- A removable drone battery stands on this floor in flight.
- Battery: 13.5 kg, foot 175 mm long and 165 mm wide, held down by a 25 mm strap that passes under it.
- Datum: midway between the two inner supports, with x outward. Supports from above, each with an M4 thread: x = 0, y = ±116.3 and x = 179.2, y = ±190.5.
- The battery's centre is at x = 96, y = 0. It must not slide along x; panels beside it limit it sideways.
- A hard landing presses it down with about 1 kN.
- Crews change batteries in rain and mud, often with gloves.
- 200 a year.

A battery that must not slide outward or inward needs two stops, and a thin floor needs stiffening. Lips bent up at both ends do both. They stand 181 mm apart inside, which leaves 6 mm for a gloved hand to set the battery down, and rise 18 mm above the floor. The inner lip is 172 mm long and the outer 330 mm, as the floor widens outward with its supports.

A hard landing sets the sheet's thickness and the lips' height: each outer screw then carries 268 N, 108 mm outside the battery's side, and these 29 N m bend the outer lip and the strip beside the window. In 2 mm sheet with lips 13 mm above the floor (section modulus 122 mm³) they would cause 237 MPa, where 5052-H32 yields at about 190 MPa. In 3 mm sheet with lips of 18 mm (343 mm³) they cause about 85 MPa. The sheet is bent over a 3 mm radius, which leaves 175 mm between the bends, so that the foot lies flat.

The 3 mm sheet is 5052-H32, because it bends over a radius of its own thickness without cracking, where 6061-T6 would be at risk. It is laser-cut flat, bent on the brake and anodised.

A 110 x 120 mm window saves mass and lets water and mud fall through; the foot still rests on all four sides of it. Two 32 x 5 mm slots lie just outside the battery's sides for the strap. Four 4.5 mm holes take the support screws.

The model, in CadQuery:

```python
"""Tray floor. An 18-cell pack stands between its two lips, which stiffen it as well; the tray's sides stop the pack's inner corners.
The origin lies on the level of the floor's underside, 369.6 mm inward of the brief's datum."""

import math
import cadquery as cq

SIDES = (1, -1)
ARMS = 8
ARM_STEP = 360 / ARMS
CLEAR = {4: 4.5, 5: 5.5, 8: 9}
HANGER_R = (386, 580)
HANGER_FACE = 39
HANGER_LEG = 10
FLOOR_EDGE, FLOOR_T, FLOOR_BEND = 24, 3, 3  # in a hard landing 2 mm sheet would yield beside the window
PACK_FOOT, LIP_H, LIP_X, LIP_HALF = (175, 165), 21, (375, 556), (86, 165)  # the insides of the two lips, and half their lengths
FLOOR_WINDOW, FLOOR_SLOT = (110, 120), (32, 5)


def on_arm(x, y):
    """A point given along and across an arm, turned to the arm's place half a step from the x axis."""
    a = math.radians(ARM_STEP / 2)
    return x * math.cos(a) - y * math.sin(a), x * math.sin(a) + y * math.cos(a)


FLOOR_SCREWS = [(x, s * y) for s in SIDES for x, y in (on_arm(r, HANGER_LEG / 2 - HANGER_FACE) for r in HANGER_R)]


def mirrored(half):
    """One side's (x, y) points, and their images across the x axis."""
    return [*half, *[(x, -y) for x, y in half[::-1]]]


def tray_floor_plate():
    """The floor between its two bends, with x midway between the supports; the pack's strap passes through the slots."""
    inner, outer = [on_arm(r, -FLOOR_EDGE) for r in (HANGER_R[0] - 14, HANGER_R[1] + 10)]
    start, end, middle = LIP_X[0] + FLOOR_BEND, LIP_X[1] - FLOOR_BEND, sum(LIP_X) / 2
    corners = [(inner[0], FLOOR_SCREWS[0][1] - 8), inner, outer, (outer[0], FLOOR_SCREWS[1][1] - 8)]
    slot_y = PACK_FOOT[1] / 2 + FLOOR_SLOT[1]
    window = (
        cq.Workplane("XY", origin=(middle, 0, 0))
        .rect(*FLOOR_WINDOW)
        .extrude(FLOOR_T)
        .edges("|Z")
        .fillet(15)
    )
    slots = (
        cq.Workplane("XY", origin=(middle, 0, 0))
        .pushPoints([(0, s * slot_y) for s in SIDES])
        .slot2D(*FLOOR_SLOT)
        .extrude(FLOOR_T)
    )
    return (
        cq.Workplane("XY")
        .polyline(mirrored([(start, LIP_HALF[0] + 12), *corners, (end, LIP_HALF[1] + 8)]))
        .close()
        .extrude(FLOOR_T)
        .edges("|Z")
        .edges("<X or >Y or <Y")
        .fillet(4)
        .cut(window)
        .cut(slots)
    )


def lip(x, half, way):
    """A lip with its bend; x is its inside, and way the side on which it ends the floor."""
    bend_x, bend_z = x - way * FLOOR_BEND, FLOOR_T + FLOOR_BEND
    outside = FLOOR_BEND + FLOOR_T
    c = math.sqrt(0.5)
    return (
        cq.Workplane("XZ")
        .moveTo(bend_x, 0)
        .threePointArc((bend_x + way * outside * c, bend_z - outside * c), (bend_x + way * outside, bend_z))
        .lineTo(x + way * FLOOR_T, LIP_H)
        .lineTo(x, LIP_H)
        .lineTo(x, bend_z)
        .threePointArc((bend_x + way * FLOOR_BEND * c, bend_z - FLOOR_BEND * c), (bend_x, FLOOR_T))
        .close()
        .extrude(half, both=True)
    )


floor = tray_floor_plate()
for x, half, way in zip(LIP_X, LIP_HALF, (-1, 1)):
    floor = floor.union(lip(x, half, way))
screw_holes = cq.Workplane("XY").pushPoints(FLOOR_SCREWS).circle(CLEAR[4] / 2).extrude(FLOOR_T)

result = floor.cut(screw_holes)
```
